Between neighbouring transceivers in a four-port cage stands a thin wall. Datum: the cage's mouth and the board's surface; y runs inward, z up.

- Wall positions are 14.25 apart and each port must stay 14 wide.
- The roof's underside is at z = 9.45. The roof is 0.25 thick, with slots 0.3 x 2.55 at y = 4.5, 16, 29 and 42.
- The floor plate fills z 0.25 to 0.5 back to y = 36, with like slots at y = 4.5 and every 4 from 14 to 34.
- The board has 1.05 holes at y = 14, 22, 30 and 41. It is 3 thick, and another cage's pins enter from below 4 mm further back.
- An ejector plate 0.5 thick, z 1 to 9.2, stands against the rear wall at y = 48.8 and must be kept there.
- Modules on both sides need a ground contact.
- Its share of the insertion push is 15 N along y.
- 180,000 a year.

Pitch less opening leaves 14.25 − 14 = 0.25 mm, so that is the sheet. Nickel silver makes a wall this thin springy and conductive without plating, and a progressive die suits 180,000 a year.

Four lugs through the roof and two through the floor are folded over by 1 mm and lock the cage without welding. The floor lugs sit at y = 4.5 and 34, in slots that the legs leave free.

Four needle-eye pins, 1.2 wide, press into the 1.05 holes and carry about 4 N each of the insertion push. At 2.5 long they stay inside the board.

Two tabs are slit free one above the other and bent to opposite sides, so one wall grounds both neighbours. Each reaches 0.75 into its port.

The rear edge is cut back by about 0.5 from z = 0.95 upward. This step traps the ejector plate against the rear wall, so the plate needs no fixing of its own.

The model, in FreeCAD:

```python
"""Upper cage divider, drawn flat: x runs inward from the cage's mouth (the brief's y), y up from the board (its z), and z through the sheet."""

import math

import FreeCAD as App
import Part
from FreeCAD import Vector

PORT_H = 8.95
CAGE_L = 48.8
CAGE_T = 0.25
FLOOR_Z, FLOOR_L = 0.5, 36
CAGE_H = FLOOR_Z + PORT_H + CAGE_T
PIN_Y = (14, 22, 30, 41)
LEG_W = 2.5
PIN_SIDE, PIN_EYE, PIN_EYE_Z = [(0.2, -2.5), (0.6, -1.8), (0.6, -0.8), (0.45, 0)], (0.4, 1.6), -1.25  # needle eye, closed by its hole
LUG_Y, REAR_LUG_Y, LUG_L, LUG_FOLD, SLOT_PLAY = (4.5, 16, 29, 42), 34, LEG_W, 1, 0.05  # the walls' lugs, folded over roof and floor
LUG_PATH = [(0, -CAGE_T), (0, CAGE_T / 2), (LUG_FOLD - CAGE_T / 2, CAGE_T / 2)]
TAB_PATH, TAB_SLIT = [(3.5, 0), (4, 0), (14, 0.75), (15, 0.5)], 0.3  # (y, reach into the port): tabs that ground and steady a module
WALL_TAB_W, WALL_TAB_Z, DIVIDER_TAB_APART = 2.2, FLOOR_Z + PORT_H / 2, 4
EJECTOR_T = 0.5
EJECTOR_Z = (1, CAGE_H - 0.5)


def plate(points):
    """A flat piece of the sheet with this outline."""
    outline = Part.makePolygon([Vector(x, y, 0) for x, y in points + points[:1]])
    return Part.Face(outline).extrude(Vector(0, 0, CAGE_T))


def bent(path, t, r, width):
    """A strip of sheet t thick, bent to the inside radius r along a middle line, and centred on z = 0."""
    first = here = Vector(path[0][0], path[0][1], -width / 2)
    edges = []
    for line in (path, path[::-1]):  # up one side of the sheet and back down the other
        points = [Vector(x, y, -width / 2) for x, y in line]
        runs = [(b - a).normalize() for a, b in zip(points, points[1:])]
        sides = [Vector(-d.y, d.x, 0) * (t / 2) for d in runs]
        start, end = points[0] + sides[0], points[-1] + sides[-1]
        edges.append(Part.LineSegment(here, start).toShape())
        here = start
        for i, corner in enumerate(points[1:-1]):
            reach = (r + t / 2) * math.tan(runs[i].getAngle(runs[i + 1]) / 2)
            a = corner - runs[i] * reach + sides[i]
            b = corner + runs[i + 1] * reach + sides[i + 1]
            inward = (runs[i + 1] - runs[i]).normalize()
            centre = corner + inward * math.hypot(reach, r + t / 2)
            middle = centre - inward * (a - centre).Length
            edges.append(Part.LineSegment(here, a).toShape())
            edges.append(Part.Arc(a, middle, b).toShape())
            here = b
        edges.append(Part.LineSegment(here, end).toShape())
        here = end
    edges.append(Part.LineSegment(here, first).toShape())
    return Part.Face(Part.Wire(edges)).extrude(Vector(0, 0, width))


def floor_lugs(shift):
    """One at the mouth, and one in a slot that this wall's legs leave free."""
    return LUG_Y[0], REAR_LUG_Y - shift


shift = 0
top = CAGE_H - CAGE_T
step_y, step_z = CAGE_L - EJECTOR_T - SLOT_PLAY / 2, EJECTOR_Z[0] - SLOT_PLAY  # this step traps the ejector spring against the rear wall

# the wall stands on the floor, and on the board by legs that end in needle-eye pins
wall = plate([
    (0, FLOOR_Z), (FLOOR_L, FLOOR_Z), (FLOOR_L, 0), (CAGE_L, 0),
    (CAGE_L, step_z), (step_y, step_z), (step_y, top), (0, top),
])
parts = [Part.makeBox(LEG_W, FLOOR_Z, CAGE_T, Vector(y + shift - LEG_W / 2, 0, 0)) for y in PIN_Y]
for y, z in [(y, top) for y in LUG_Y] + [(y, FLOOR_Z - CAGE_T) for y in floor_lugs(shift)]:
    parts.append(Part.makeBox(LUG_L, CAGE_T, CAGE_T, Vector(y - LUG_L / 2, z, 0)))

eye_r = PIN_EYE[0] / 2
eye_top = PIN_EYE_Z + PIN_EYE[1] / 2
eye_bottom = PIN_EYE_Z - PIN_EYE[1] / 2
a, b = Vector(eye_r, eye_top - eye_r, 0), Vector(-eye_r, eye_top - eye_r, 0)
c, d = Vector(-eye_r, eye_bottom + eye_r, 0), Vector(eye_r, eye_bottom + eye_r, 0)
eye = Part.Wire([
    Part.Arc(a, Vector(0, eye_top, 0), b).toShape(),
    Part.LineSegment(b, c).toShape(),
    Part.Arc(c, Vector(0, eye_bottom, 0), d).toShape(),
    Part.LineSegment(d, a).toShape(),
])
pin = plate(PIN_SIDE + [(-y, z) for y, z in PIN_SIDE[::-1]])
pin = pin.cut(Part.Face(eye).extrude(Vector(0, 0, CAGE_T)))
for y in PIN_Y:
    parts.append(pin.translated(Vector(y + shift, 0, 0)))
divider = wall.multiFuse(parts).removeSplitter()

# ground tabs, slit free and bent one to each side
ground_tab = bent(TAB_PATH, CAGE_T, CAGE_T, WALL_TAB_W)
for s in (1, -1):
    z = WALL_TAB_Z + s * DIVIDER_TAB_APART / 2
    slit = Part.makeBox(
        TAB_PATH[-1][0] - TAB_PATH[0][0] + TAB_SLIT,
        WALL_TAB_W + 2 * TAB_SLIT,
        CAGE_T,
        Vector(TAB_PATH[0][0], z - WALL_TAB_W / 2 - TAB_SLIT, 0),
    )
    tab = ground_tab.rotated(Vector(0, 0, 0), Vector(1, 0, 0), s * 90).translated(Vector(0, z, CAGE_T / 2))
    divider = divider.cut(slit).fuse(tab)

# lugs, folded over flat onto the roof and the floor
fold_lug = bent(LUG_PATH, CAGE_T, SLOT_PLAY, LUG_L)
lugs = [(y, CAGE_H, 1) for y in LUG_Y] + [(y, FLOOR_Z - CAGE_T, -1) for y in floor_lugs(shift)]
for y, z, s in lugs:
    lug = fold_lug.copy()
    lug.Placement = App.Placement(
        Vector(y, z, CAGE_T / 2),
        App.Rotation(Vector(0, 0, 1), Vector(0, s, 0), Vector(-s, 0, 0)),
    )
    divider = divider.fuse(lug)

result = divider.removeSplitter()
Part.show(result)
```
